Inside each large robot joint an air tube comes up through the hollow shaft into a small rotary elbow. Something has to hold that elbow still over the circuit board while the tube turns up to a full turn either way.

Positions are from the joint's axis, looking down on the board. Two M3 spacers, 15 mm tall, stand at x = ±36.4, y = −21. The elbow's Ø10 neck hangs 7 mm down at x = 0, y = −6. Its underside has two M3 threads, 7 mm deep, at x = 0 and 10, y = −15. An 8 mm cable rises at y = +6 and must stay free. The board is 114 mm across; keep within it.

Air at 6 bar pushes on the 6 mm tube. The space is dry and closed. Four joints per robot make 2,000 a year.

The air pushes with 0.6 N/mm² × 28 mm² = 17 N, so a flat strip across the two spacers is enough. It is laser-cut from 1.5 mm galvanised sheet, with no bend and no coating to add.

The strip is 80.7 × 13.5 mm. Its inner edge stops 0.5 mm short of the elbow's neck, so the middle stays open for the neck and the cable. The outer edge lies 4 mm beyond the centres of the spacer holes.

Taken as a beam over 72.7 mm, 17 N in the middle gives 309 N·mm. At the elbow's screw hole 10.1 mm of width is left, and the bending stress is about 79 MPa. The neck lies 15 mm off the line of the spacers, so the push also twists each half of the strip with 8.5 N × 15 mm = 128 N·mm. That adds about 16 MPa of shear and makes 84 MPa together, which this steel bears.

All four holes are 3.4 mm for M3. The elbow's screws come from below; an M3 × 6 has 4.5 mm of thread in its body.

The model, in build123d:

```python
"""Swivel bracket large."""

import math
from types import SimpleNamespace as Sizes
from build123d import *

SPACER_ANGLES = (90, 210, 330)
LANE = 6  # bus cable and air tube lie this far either side of an axis
HUB_Z = 7
HUB_T = 6
BRACKET_T = 1.52
SWIVEL_D = 10
SWIVEL_EAR = 9
SWIVEL_PITCH = 10
LARGE_BOARD = Sizes(kind="large", d=114, hole=35, spacer_r=42, lead_r=46, plug_r=48, plug=(10, 22, 12), small_plug=(6, 9, 9), pin_d=2.7, pin_pitch=7, lead_d=6, amps=50,
                    motor_ring=(68, 1, 5), output_ring=(50, HUB_Z + HUB_T, 2), ring_bore=36, head=4.2, window=6.35, notch=9.525, plug_way=14,
                    brake=(96, 22), skirt=(108, 116), land_d=6.5, gap_pad=(48, 14), gap_pad_y=-32,
                    bearing=("6706", 30, 37, 4), hub_d=44, shoulder_d=32, nose_d=28, bore=22, bush_d=33, air_y=-LANE)
CLEAR = {3: 3.4, 4: 4.5, 5: 5.5, 6: 6.6, 8: 9, 10: 11, 12: 13.5}


def polar(r, angle):
    return r * math.cos(math.radians(angle)), r * math.sin(math.radians(angle))


def lands(b):
    return [polar(b.spacer_r, a) for a in SPACER_ANGLES]


def swivel_screws(b):
    return [(x, b.air_y - SWIVEL_EAR) for x in (0, SWIVEL_PITCH)]


b = LARGE_BOARD

x, y = lands(b)[2]
near, far = y - 4, b.air_y - SWIVEL_D / 2 - 0.5
with BuildPart() as part:
    with BuildSketch():
        with Locations((0, (near + far) / 2)):
            RectangleRounded(2 * x + 8, far - near, 2)
        with Locations(lands(b)[1:] + swivel_screws(b)):
            Circle(CLEAR[3] / 2, mode=Mode.SUBTRACT)
    extrude(amount=BRACKET_T)

result = part.part
```
